The centre wing of an 8.5 kg drone needs its outer surface: 1,310 mm of span, 215 mm chord, 28.7 mm deep, with a flat underside and a 14° wedge at the tail. Measured aft from a line 0.9 mm behind the foremost point of the nose, as are all distances aft here, the frame inside supports it at the spar (60 to 80 mm), at stringers at 111 and 140 mm, and at a rear web at 170 mm; lift at 3 g averages 0.37 kPa, in sun and light rain. At mid-span and 370 mm to either side, 8.9 mm bushes with 11 mm flanges pass vertically at 48 and 140 mm, flanges entering from below at mid-span and from above at the sides, with connectors 8 × 28 mm (top, mid-span) and 8 × 20 mm (bottom, sides) at 100 mm, while M4 screws with 7.6 mm heads go in from above 632 mm out and 66 mm aft; 60 are needed a year.

The surface curves in one direction only, so flat sheet can make it. I choose 0.6 mm polycarbonate, laser-cut with all its openings and then wrapped hot round a wing form. One sheet goes right round the nose, and its only seam is at the trailing edge.

The wedge is cut off at 215 mm, where it is 1.4 mm thick. Two skins fill 1.2 mm of that and leave about 0.2 mm for adhesive.

Between the spar and the rear web the supports leave strips about 30 mm wide. Taken as simply supported, such a strip bows less than 0.1 mm at 0.37 kPa. The last strip, from the web to the trailing edge, is 42 mm wide and bows about 0.3 mm, at a bending stress of only 1.4 MPa, so thicker sheet would only add mass.

Openings are 11.4 mm where a bush flange enters and 9.9 mm where its shank leaves. Connector windows have 0.15 mm of room all round. Two 8.2 mm holes pass the M4 heads.

The model, in OpenSCAD:

```openscad
// Centre skin: x from mid-span, z up from the underside, y aft from a line 0.9 mm behind the foremost point of the nose.

$fn = 96;

eps = 0.01;
ARC_STEPS = 24; // facets in each rounded corner of a section

GLUE = 0.15; // bond line
SIDES = [1, -1]; // the aircraft's left side lies at +x
DIHEDRAL = 6;
CENTRE_HALF = 655;
ROOT_CHORD = 215;
SKIN = 0.6;
EDGE = 5.6; // so much of a section's sharp tail is cut off
THICKNESS = 13; // per cent of the chord
WEDGE = 14; // degrees at the trailing edge
SLOPE = tan(WEDGE);
WING_FOIL = [
    [100 - THICKNESS / SLOPE, THICKNESS, 190],
    [17, THICKNESS, 62],
    [3.7, 8.7, 16],
    [-1.4, 3, 3],
    [7, 0, 36]
];
WEB_Y = 61.2; // rear face of the spars' web
CABLE_Y = 100;
JOINER_SCREW = 22;
SOCKET_WIDTH = 10;
SOCKET_Z = 14;
SOCKET_Y = WEB_Y + GLUE + SOCKET_WIDTH / 2;
KINK = SOCKET_Z * tan(DIHEDRAL / 2); // from the joint to the joiner's bend
JOINER_SCREW_X = CENTRE_HALF - KINK - JOINER_SCREW;
FIXINGS = [48, 140]; // the two screws of the pod, and of each boom
BUSH_D = 8.9;
SCREW_WELL = 11.4;
SMALL_WELL = 8.2;
PLUG_WIDTH = 8;
PLUG_LENGTH = 20;
POD_PLUG_LENGTH = 28;
BOOM_X = 370;

// An upright cylinder between a pair of limits.
module bore(d, x, y, z) {
    translate([x, y, z[0]])
        cylinder(d = d, h = z[1] - z[0]);
}

module plug_pocket(z, length = PLUG_LENGTH) {
    width = PLUG_WIDTH + 2 * GLUE;
    translate([-width / 2, -length / 2 - GLUE, z[0]])
        cube([width, length + 2 * GLUE, z[1] - z[0]]);
}

// Centre, radius and the two outward normals of each rounded corner of a section.
function foil_bends(corners, chord) =
    let (
        k = (chord + EDGE) / 100,
        tail = [chord + EDGE, 0],
        points = [tail, for (c = corners) [c[0] * k, c[1] * k], tail],
        normals = [
            for (i = [0 : len(points) - 2])
                let (d = points[i + 1] - points[i])
                [d[1], -d[0]] / norm(d)
        ]
    )
    [
        for (i = [0 : len(corners) - 1])
            let (r = corners[i][2], n = normals[i], m = normals[i + 1])
            [points[i + 1] - (n + m) * (r / (1 + n * m)), r, n, m]
    ];

// Points of an arc that turns from normal n to normal m.
function bend_arc(centre, radius, n, m) =
    let (start = atan2(n[1], n[0]), sweep = acos(n * m))
    [
        for (i = [0 : ARC_STEPS])
            let (a = start + sweep * i / ARC_STEPS)
            centre + radius * [cos(a), sin(a)]
    ];

// A section, inset all round. It ends at the chord, or so much beyond it.
module foil(corners, chord, inset = 0, beyond = 0) {
    bends = foil_bends(corners, chord);
    over = bends[0][2];
    under = bends[len(bends) - 1][3];
    end = chord + beyond;
    cut = EDGE - beyond;
    first = [end, (cut * over[0] - inset) / over[1]];
    last = [end, (cut * under[0] - inset) / under[1]];
    polygon([
        first,
        for (b = bends) each bend_arc(b[0], b[1] - inset, b[2], b[3]),
        last
    ]);
}

difference() {
    rotate([90, 0, 90])
        linear_extrude(height = 2 * CENTRE_HALF, center = true)
            difference() {
                foil(WING_FOIL, ROOT_CHORD);
                foil(WING_FOIL, ROOT_CHORD, SKIN, eps);
            }

    for (place = [
        [0, [-1, 5], [10, 40]],
        [BOOM_X, [10, 40], [-1, 5]],
        [-BOOM_X, [10, 40], [-1, 5]]
    ]) {
        x = place[0];
        head = place[1];
        shank = place[2];
        for (y = FIXINGS) {
            bore(SCREW_WELL, x, y, head);
            bore(BUSH_D + 1, x, y, shank);
        }
        translate([x, CABLE_Y, 0])
            plug_pocket(shank, x == 0 ? POD_PLUG_LENGTH : PLUG_LENGTH);
    }

    for (side = SIDES)
        bore(SMALL_WELL, side * JOINER_SCREW_X, SOCKET_Y, [10, 40]);
}
```
